- Dark face of a webcam, carrying its front glass and lens trim; removable for repair. Datum: face centre; z to the front.
- It lies on a tape ring, 30.2 to 34.3 across, at z 7.1. It must find its place before the lenses enter, by holes for 1.4 pins at (-10.8, 9.2) and (10.8, -9.2) in a floor from z 5.7 to 6.9.
- Behind it, screw heads and magnets reach z 8.06.
- Lens noses up to 5.3 wide stand at x ±7.3, fronts at z 8.3. Seals 12.2 wide and 2.0 thick press on its back round them.
- On its front: a trim plate 25.6 × 11 at z 8.5; glass of 32.1 on a tape 2.2 wide at z 9.7; a bright ring round the glass, standing at z 8.2.
- A status light of 3.6 × 0.9 shows 9.9 below centre.
- It is warmed to lift it off.
- 100,000 a year.

Being warmed for removal calls for a plastic that keeps its shape, so the disc is moulded in dark grey polycarbonate.

It is a stepped plate. A flange of 34.3 rests on the tape and carries the bright ring, and a rim of 32.1 carries the glass. Inside the rim the field is 1.1 thick, its back at z 8.25, clear of the screw heads by 0.19.

Two 1.4 pegs reach down to z 5.3, right through the floor, and have chamfered ends. They engage before the lenses reach the disc's holes.

Round the lenses the field sinks in three steps of 0.12 and a deeper one to a floor at z 8.5 for the trim plate. That floor is 1.15 thick and gives the seals a flat back. The lens holes are 5.9, with 0.3 a side round the larger nose, and open out on both faces. The field carries 120 radial ribs, up to 0.15 high.

The model, in CadQuery:

```python
"""Face disc."""

import math
import cadquery as cq

RING_TOP = 10.8
WELL_Z = 6.9
RING_D = 34.3
WINDOW_D = 32.1
FIELD_D = 27.7
WINDOW_T, TAPE_T, RING_FOOT = 0.7, 0.2, 8.2
DISC_FOOT, DISC_BORE = WELL_Z + TAPE_T, 30.2  # the face lies on a ring of tape, and lifts off it when warmed
PEG_X, PEG_Y, PEG_D, PEG_FOOT = 10.8, 9.2, 1.4, 5.3  # two pegs centre and clock the face before the lenses enter it
DISC_TOP = RING_TOP - 0.2 - WINDOW_T - TAPE_T
FIELD_Z, DISC_UNDER = 9.35, 8.25
RIBS, RIB_H, RIB_FROM, RIB_TO = 120, 0.15, 5.8, 13.6
EYE_X = 7.3
ISLAND_H, ISLAND_STEPS, ISLAND_STEP = 12.4, 4, 0.2
ISLAND_Z, ISLAND_T = 8.5, 1.15
EYE_HOLE_D = 5.9
LIGHT_W, LIGHT_H, LIGHT_DROP = 3.6, 0.9, 9.9
PEGS = [(-PEG_X, PEG_Y), (PEG_X, -PEG_Y)]
EYES = [(-EYE_X, 0), (EYE_X, 0)]


def level(z):
    """A horizontal workplane at height z."""
    return cq.Workplane("XY", origin=(0, 0, z))


def face_rib():
    """One of the ribs, which widen and rise from the middle outward."""
    half = 0.3 * 2 * math.pi / RIBS
    section = [(-half, 0), (half, 0), (half / 3, RIB_H / RIB_TO), (-half / 3, RIB_H / RIB_TO)]
    inner, outer = [[cq.Vector(r, r * u, FIELD_Z + r * v) for u, v in section] for r in (RIB_FROM, RIB_TO)]
    sides = [[inner[i - 1], inner[i], outer[i], outer[i - 1]] for i in range(4)]
    faces = [cq.Face.makeFromWires(cq.Wire.makePolygon(points, close=True)) for points in [inner, outer] + sides]
    return cq.Solid.makeSolid(cq.Shell.makeShell(faces))


def make_face_disc():
    rim, foot = WINDOW_D / 2, RING_D / 2
    disc = (
        cq.Workplane("XZ")
        .polyline([(0, DISC_UNDER), (DISC_BORE / 2 - 0.05, DISC_UNDER), (DISC_BORE / 2, DISC_FOOT), (foot, DISC_FOOT), (foot, RING_FOOT), (rim, RING_FOOT), (rim, DISC_TOP),
                   (FIELD_D / 2, DISC_TOP), (FIELD_D / 2, FIELD_Z), (0, FIELD_Z)])
        .close()
        .revolve(360, (0, 0, 0), (0, 1, 0))
    )
    collars = level(DISC_FOOT).pushPoints(PEGS).circle(PEG_D / 2 + 0.5).extrude(DISC_UNDER - DISC_FOOT)
    pegs = level(PEG_FOOT).pushPoints(PEGS).circle(PEG_D / 2).extrude(DISC_FOOT - PEG_FOOT).faces("<Z").edges().chamfer(0.35)
    disc = disc.union(collars).union(pegs)

    island_under = ISLAND_Z - ISLAND_T
    disc = disc.union(level(island_under).slot2D(2 * EYE_X + ISLAND_H + 1, ISLAND_H + 1).extrude(DISC_UNDER - island_under))

    rib = face_rib()
    disc = disc.union(cq.Workplane("XY").polarArray(0, 0, 360, RIBS).eachpoint(lambda loc: rib.moved(loc), True))

    for step in range(ISLAND_STEPS):
        floor = ISLAND_Z if step == ISLAND_STEPS - 1 else FIELD_Z - 0.12 * (step + 1)
        height = ISLAND_H - 2 * step * ISLAND_STEP
        disc = disc.cut(level(floor).slot2D(2 * EYE_X + height, height).extrude(DISC_TOP - floor))

    disc = disc.copyWorkplane(level(ISLAND_Z)).pushPoints(EYES).cskHole(EYE_HOLE_D, EYE_HOLE_D + 0.5, 90)
    cone = cq.Solid.makeCone(EYE_HOLE_D / 2 + 0.3, EYE_HOLE_D / 2, 0.3)
    disc = disc.cut(level(island_under).pushPoints(EYES).eachpoint(lambda loc: cone.moved(loc), True))

    light = level(DISC_UNDER).center(0, -LIGHT_DROP).slot2D(LIGHT_W, LIGHT_H).extrude(DISC_TOP - DISC_UNDER)
    return disc.cut(light)


result = make_face_disc()
```
